This part is the frame of an optical encoder inside a servo motor. It rides on the encoder's hub and holds lamp and sensor board either side of a glass disc. z runs rearward from its front; angles are about the axis.

- Two bearings, 15 x 24 x 5, bonded in, the first from z 1, with a 0.5 shim between.
- Disc: 39 across, z 14.3 to 15.3, up to 5000 rpm.
- Board: 52 across, underside at z 16.5. Three M2.5 screws at radius 22.6, from 0°; two 2 mm dowels at the same radius, at 150° and 210°. The sensor's gap is only 0.3.
- Lamp: 5.4 flange, foot at z 5.5, radius 17.5, 180°. Its leads run outward below, then up at radius 22.2.
- Flexure: meets z -1; M3 at radius 17.5, 90° and 270°.
- A screwdriver passes outside radius 29.
- About 100 °C; 12,000 a year.

In this part, the 0.3 sensor gap depends on one distance, from bearing seat to board rim. I therefore turn both in one chucking on an A380 die-casting, which supplies the bosses and the cup.

The cup is 52 across, the board's own size, with a 2.5 wall at the rim. The bearing seat is 24.02, which leaves a film for adhesive, and runs from z 1 to 11.5: two bearings and the shim. A 1 mm lip stops the first bearing.

Five bosses on the wall carry the board. Three are tapped 6 deep; two are reamed for dowels, which place the sensor over the tracks more closely than screws would. The bosses taper, and at the disc's height they clear its edge by about 0.6.

The lamp drops into a 5.5 bore from behind. A slot 4 wide, 2 below its foot, takes the leads outward. Two pads, 1 proud at the front, keep the flexure off the rest of the body.

CAD program (CadQuery, mm):

```python
"""Encoder body."""

from math import cos, radians, sin, tan
import cadquery as cq

STOCK = 0.6                     # left on faces that are machined
CORE_DRAFT = 2.5
REAMED = 0.2                    # left by the drill for the reamer
ROOT = 0.6                      # radius at the foot of ribs and bosses
DOWEL = (2, 6)                  # ISO 2338
ENCODER_BEARING = (15, 24, 5, 17.9)
ENCODER_D = 52
ENCODER_H = 16.5
ENCODER_WALL = 2.5
ENCODER_SEAT = 1
ENCODER_SHIM = (21, 23.8, 0.5)  # between the bearings' outer rings: bore, outside, thickness
ENCODER_PAD = 1
TRACK_R = 17.5
TRACK_ANGLE = 180
LAMP = (4.7, 5.5, 7)            # TO-46: diameter, foot, length
LAMP_FLANGE = 5.4
LAMP_SLOT = (4, 4.3, 2)         # for its leads: wide, outward from the lamp, below its foot
GLUE_PLAY = 0.02
BOARD_PCD = 45.2
BOARD_DOWEL_ANGLE = 30          # to each side of the sensor
BOARD_DOWEL_SEAT = 4.5          # depth in the body
FLEXURE_PCD = 35


def polar(r, angle):
    return r * cos(radians(angle)), r * sin(radians(angle))


def circle_of(diameter, count, start=0):
    return [polar(diameter / 2, start + 360 * k / count) for k in range(count)]


FLEXURE_SCREWS = circle_of(FLEXURE_PCD, 2, 90)
BOARD_SCREWS = circle_of(BOARD_PCD, 3)
LAMP_XY = polar(TRACK_R, TRACK_ANGLE)
BOARD_DOWELS = [polar(BOARD_PCD / 2, TRACK_ANGLE + side * BOARD_DOWEL_ANGLE) for side in (1, -1)]


def turned(points):
    """Half a section through the axis, from (radius, z), revolved."""
    return cq.Workplane("XZ").polyline(points).close().revolve(360, (0, 0, 0), (0, 1, 0))


def cone(radius, z_wide, z_narrow, draft=CORE_DRAFT):
    """A drafted boss or core pin."""
    narrow = radius - abs(z_wide - z_narrow) * tan(radians(draft))
    return turned([(0, z_wide), (radius, z_wide), (narrow, z_narrow), (0, z_narrow)])


def copies(tool, points, z=0):
    """The tool at each of the points, at that level."""
    shape = tool.val()
    return cq.Workplane("XY", origin=(0, 0, z)).pushPoints(points).eachpoint(lambda loc: shape.moved(loc))


def inside_corners(solid):
    """A casting's sharp hollow edges: they get a root radius."""
    corners = []
    for edge in solid.Edges():
        faces = edge.ancestors(solid, "Face").Faces()
        if len(faces) == 2:
            middle = edge.positionAt(0.5)
            a, b = [face.normalAt(middle) for face in faces]
            # beside a hollow edge, square to the bisector, there is material
            if a.cross(b).Length > 0.15 and solid.isInside(middle + (a - b).normalized() * 0.01):
                corners.append(edge)
    return corners


def tapped(d, pitch, thread, drill):
    """A blind tapped hole from z = 0 upward, with the drill's point."""
    core = (d - pitch) / 2
    return turned([(0, 0), (d / 2, 0), (d / 2, thread), (core, thread), (core, drill), (0, drill + core * tan(radians(20)))])


def blind_hole(d, depth):
    """A drilled hole from z = 0 upward, with the drill's point."""
    return turned([(0, 0), (d / 2, 0), (d / 2, depth), (0, depth + d / 2 * tan(radians(20)))])


def dowel_seat(depth):
    """Reamed to that depth, where the dowel stops; the drill goes 1 further."""
    return blind_hole(DOWEL[0] - REAMED, depth + 1).union(cq.Workplane("XY").circle(DOWEL[0] / 2).extrude(depth))


ENCODER_BOSS = ENCODER_SEAT + 2 * ENCODER_BEARING[2] + ENCODER_SHIM[2]
ENCODER_SEAT_R = (ENCODER_BEARING[1] + GLUE_PLAY) / 2
ENCODER_BORE = [(ENCODER_SEAT_R + 0.3, ENCODER_BOSS), (ENCODER_SEAT_R, ENCODER_BOSS - 0.3), (ENCODER_SEAT_R, ENCODER_SEAT),
                (ENCODER_BEARING[1] / 2 - 1.5, ENCODER_SEAT), (ENCODER_BEARING[1] / 2 - 1.5, 0)]
LAMP_BOSS = 8
FLEXURE_BOSS = 6
BOARD_THREAD = (6, 7.5)


def encoder_casting():
    r, seat, rim, top = ENCODER_D / 2, ENCODER_BEARING[1] / 2, ENCODER_H + STOCK, ENCODER_BOSS + STOCK
    foot = (r - 0.45, 0)
    floor_outside = (r - ENCODER_WALL - 0.65, ENCODER_WALL)
    floor_inside = (seat + 2.9, ENCODER_WALL)
    points = [(seat - 2.1, 0), foot, (r, rim), (r - ENCODER_WALL, rim), floor_outside, floor_inside,
              (seat + 2.4, top), (seat - 0.3, top), (seat - 0.8, ENCODER_SEAT + STOCK), (seat - 1.9, ENCODER_SEAT + STOCK)]
    profile = cq.Sketch().polygon([*points, points[0]])
    for x, y in (foot, floor_outside, floor_inside):
        profile = profile.vertices(cq.NearestToPointSelector((x, y, 0))).fillet(1).reset()

    flexure_bosses = (
        cq.Workplane("XY", origin=(0, 0, 1))
        .pushPoints([polar(TRACK_R + 1.6, angle) for angle in (90, 270)])
        .rect(6.6, 11)
        .extrude(FLEXURE_BOSS - 1, taper=CORE_DRAFT)
    )
    lamp_boss = (
        cq.Workplane("XY", origin=(0, 0, 1))
        .pushPoints([polar(TRACK_R + 1.3, TRACK_ANGLE)])
        .rect(11, 8.4)
        .extrude(LAMP_BOSS - 1, taper=CORE_DRAFT)
    )
    body = (
        cq.Workplane("XZ")
        .placeSketch(profile)
        .revolve(360, (0, 0, 0), (0, 1, 0))
        .union(copies(cone(2.9, 2, rim, 2), BOARD_SCREWS + BOARD_DOWELS))
        .union(flexure_bosses)
        .union(lamp_boss)
        .union(copies(cone(3.5, 0, -ENCODER_PAD, 10), FLEXURE_SCREWS))
    )
    return body.newObject(inside_corners(body.solids().val())).fillet(ROOT)


r = ENCODER_D / 2
machined = turned([*ENCODER_BORE, (ENCODER_BORE[-1][0], -2), (r + 1, -2), (r + 1, ENCODER_H), (18, ENCODER_H), (18, ENCODER_BOSS)])
board_thread = tapped(2.5, 0.45, *BOARD_THREAD).rotate((0, 0, 0), (1, 0, 0), 180)
board_dowel = dowel_seat(BOARD_DOWEL_SEAT).rotate((0, 0, 0), (1, 0, 0), 180)
flexure_holes = (
    cq.Workplane("XY", origin=(0, 0, -ENCODER_PAD))
    .pushPoints(FLEXURE_SCREWS)
    .circle(3 / 2)
    .extrude(FLEXURE_BOSS + ENCODER_PAD)
)
lamp_hole = (
    cq.Workplane("XY", origin=(0, 0, LAMP[1]))
    .pushPoints([LAMP_XY])
    .circle((LAMP_FLANGE + 0.1) / 2)
    .extrude(ENCODER_H - LAMP[1])
)
lamp_slot = (
    cq.Workplane("XY", origin=(0, 0, LAMP[1] - LAMP_SLOT[2]))
    .pushPoints([polar(TRACK_R + LAMP_SLOT[1] / 2, TRACK_ANGLE)])
    .slot2D(LAMP_SLOT[1] + LAMP_SLOT[0], LAMP_SLOT[0])
    .extrude(ENCODER_H)
)

result = (
    encoder_casting()
    .intersect(machined)
    .cut(copies(board_thread, BOARD_SCREWS, ENCODER_H))
    .cut(copies(board_dowel, BOARD_DOWELS, ENCODER_H))
    .cut(flexure_holes)
    .cut(lamp_hole)
    .cut(lamp_slot)
)
```
